Lower half of the gearbox that turns both mops of a floor robot. Datum: midway between the mop axes, z = 0 at the case's underside, up toward the motors (mm).
- Mop axes at (±58, 0), each with a gear of tip radius 18.2 in a bush of 12 × 15 × 3 at z -1 to 2.
- Wheels on 2 mm pins: radius 14.8 at (±35.9, -3.5), 11.4 at (±21.1, 6.8). Motor pinions at (±13.7, -5.1).
- The lid meets it at z 12.5 and carries the motors.
- It stands on the robot's deck at z 0, which has 19 mm holes on the mop axes.
- Rising from the deck through the box: two 6 mm posts at (±39, 15.4) and two 4.7 mm water tubes at (±23.5, -16.4). Two screws through the lid into the posts hold the drive down.
- The motor that lifts the mops, 12 × 10, hangs through the lid into the box at (0, 13), with its tags down to z 3.5.
- Each mop takes 0.21 N m, 0.6 at peak, in opposite directions.
- Grease inside, damp below.
- 50,000 a year.

Two gear trains side by side could have a box each, but a single tray fixes the 116 between the mops in one mould and saves a set of walls and screws. PA6-GF30 keeps the pin and bush centres stiff: at the peak each output mesh pushes with 0.6 / 0.0176 = 34 N.

The outline is a slot shape of radius 21, about 1 clear of the large gears, with 1.8 walls and a 2 mm floor. The bush collars are 18.6 across and stand 2 below the floor. They drop into the deck's holes with 0.2 to spare all round, and so bring the whole drive near the mop axes. The tubes' holes leave only 0.1 all round and set its place more closely; the screws into the posts then hold it there.

Posts and tubes pass through holes 0.2 to 0.3 larger than themselves, placed where no gear sweeps. These gaps rely on stiff grease, as there is no seal. Three bosses take the lid's screws: two outside the ends, and one inside at the rear. Everything draws straight from the mould, without slides.

CAD program (build123d, mm):

```python
"""Mop case."""

import math
from build123d import *

WALL = 2
DRAFT = 0.6
TIGHT, PIN_TIGHT = 0.08, 0.02  # interference in plastic, of seats and of small pins; each is also ridged, keyed or shut in
PINION_TEETH = 12
STAGES = [(0.8, 44), (0.6, 48), (0.5, 44)]  # module and wheel teeth, from the output back to the motor
MESHES = [(module, teeth, PINION_TEETH) for module, teeth in STAGES]
CASE_H = 12.5
CASE_WALL = 1.8
CASE_R = 21
JOURNAL_D, BUSH_D, BUSH_L = 12, 15, 3


def polar(r, angle, at=(0, 0)):
    return at[0] + r * math.cos(math.radians(angle)), at[1] + r * math.sin(math.radians(angle))


def train(output, *angles, meshes=MESHES):
    """Centres of the gears, from the output back to the motor."""
    centres = [output]
    for (module, driven, driver), angle in zip(meshes, angles):
        centres.append(polar(module * (driven + driver) / 2, angle, centres[-1]))
    return centres


def pair(x, *rest):
    return [(-x, *rest), (x, *rest)]


MOP_X = 58
MOP_TRAIN = train((MOP_X, 0), 189, 145, 238)
MOP_TRAINS = [[(-x, y) for x, y in MOP_TRAIN], MOP_TRAIN]
MOP_SCREWS = [*pair(81, 2), (0, -17.6)]
MOP_POSTS = pair(39, 15.4)
WATER_TUBES = pair(23.5, -16.4)


def hull(a, ra, b, rb):
    """Two circles and their common tangents."""
    way = math.degrees(math.atan2(b[1] - a[1], b[0] - a[0]))
    half = math.degrees(math.acos((ra - rb) / math.dist(a, b)))
    with BuildSketch() as sketch:
        with BuildLine():
            ThreePointArc(polar(ra, way + half, a), polar(ra, way + 180, a), polar(ra, way - half, a))
            Line(polar(ra, way - half, a), polar(rb, way - half, b))
            ThreePointArc(polar(rb, way - half, b), polar(rb, way, b), polar(rb, way + half, b))
            Line(polar(rb, way + half, b), polar(ra, way + half, a))
        make_face()
    return sketch.sketch


def prism(sketch, z0, z1, draft=DRAFT):
    """The sketch, at its full size at z0, drawn to z1 with draft."""
    solids = []
    for face in sketch.faces():
        solid = Solid.extrude(face.moved(Location((0, 0, z0))), (0, 0, z1 - z0))
        if draft:
            sides = [f for f in solid.faces() if abs(f.normal_at().Z) < 0.5]
            solid = solid.draft(sides, Plane((0, 0, z0), z_dir=(0, 0, z1 - z0)), draft)
        solids.append(solid)
    return solids[0] if len(solids) == 1 else Part(Compound(solids).wrapped)


def pad(sketch, z0, z1, draft=DRAFT):
    add(prism(sketch, z0, z1, draft))


def pocket(sketch, z0, z1, draft=DRAFT):
    add(prism(sketch, z0, z1, draft), mode=Mode.SUBTRACT)


def rod(d, a, b, draft=0):
    """A round pin from a to b."""
    way = Vector(b) - Vector(a)
    if draft:
        return Solid.make_cone(d / 2, d / 2 - way.length * math.tan(math.radians(draft)), way.length, Plane(a, z_dir=way))
    return Solid.make_cylinder(d / 2, way.length, Plane(a, z_dir=way))


def boss(d, z0, z1, *places, draft=DRAFT):
    add([rod(d, (x, y, z0), (x, y, z1), draft) for x, y in places or [(0, 0)]])


def bore(d, z0, z1, *places, draft=0, lead=0):
    """Holes from their mouth at z0 to z1, with a lead-in chamfer."""
    tools = [rod(d, (x, y, z0), (x, y, z1), draft) for x, y in places or [(0, 0)]]
    add(tools, mode=Mode.SUBTRACT)
    if lead:
        add([rod(d + 2 * lead, (x, y, z0), (x, y, z0 + math.copysign(lead + 0.1, z1 - z0)), 45) for x, y in places or [(0, 0)]], mode=Mode.SUBTRACT)


def pilot(screw, z0, z1, *places, share=0.8):
    """Holes for thread-forming screws; glass-filled nylon takes a larger share of the diameter."""
    bore(round(share * screw, 1), z0, z1, *places, draft=DRAFT if abs(z1 - z0) > 6 else 0, lead=0.3)


GEAR_PIN_D = 2


def mop_plan(under=0):
    return hull((-MOP_X, 0), CASE_R - under, (MOP_X, 0), CASE_R - under)


def gear_tray(plan, trains):
    pad(plan(), CASE_H, 0)
    pocket(plan(CASE_WALL), CASE_H, WALL)
    outputs = [centres[0] for centres in trains]
    boss(BUSH_D + 3.6, 0, -2, *outputs)
    bore(BUSH_D - TIGHT, WALL, WALL - BUSH_L, *outputs, lead=0.3)
    bore(JOURNAL_D + 0.8, 0, -2, *outputs)
    bore(GEAR_PIN_D - PIN_TIGHT, WALL, 0, *[at for centres in trains for at in centres[1:-1]], lead=0.3)


with BuildPart() as case:
    boss(5.2, CASE_H, 0, *MOP_SCREWS[:2])
    gear_tray(mop_plan, MOP_TRAINS)
    boss(4.8, WALL, CASE_H, MOP_SCREWS[2])
    pilot(2.2, CASE_H, WALL, *MOP_SCREWS, share=0.86)
    bore(6.3, 0, WALL, *MOP_POSTS)
    bore(4.9, 0, WALL, *WATER_TUBES)

result = case.part
```
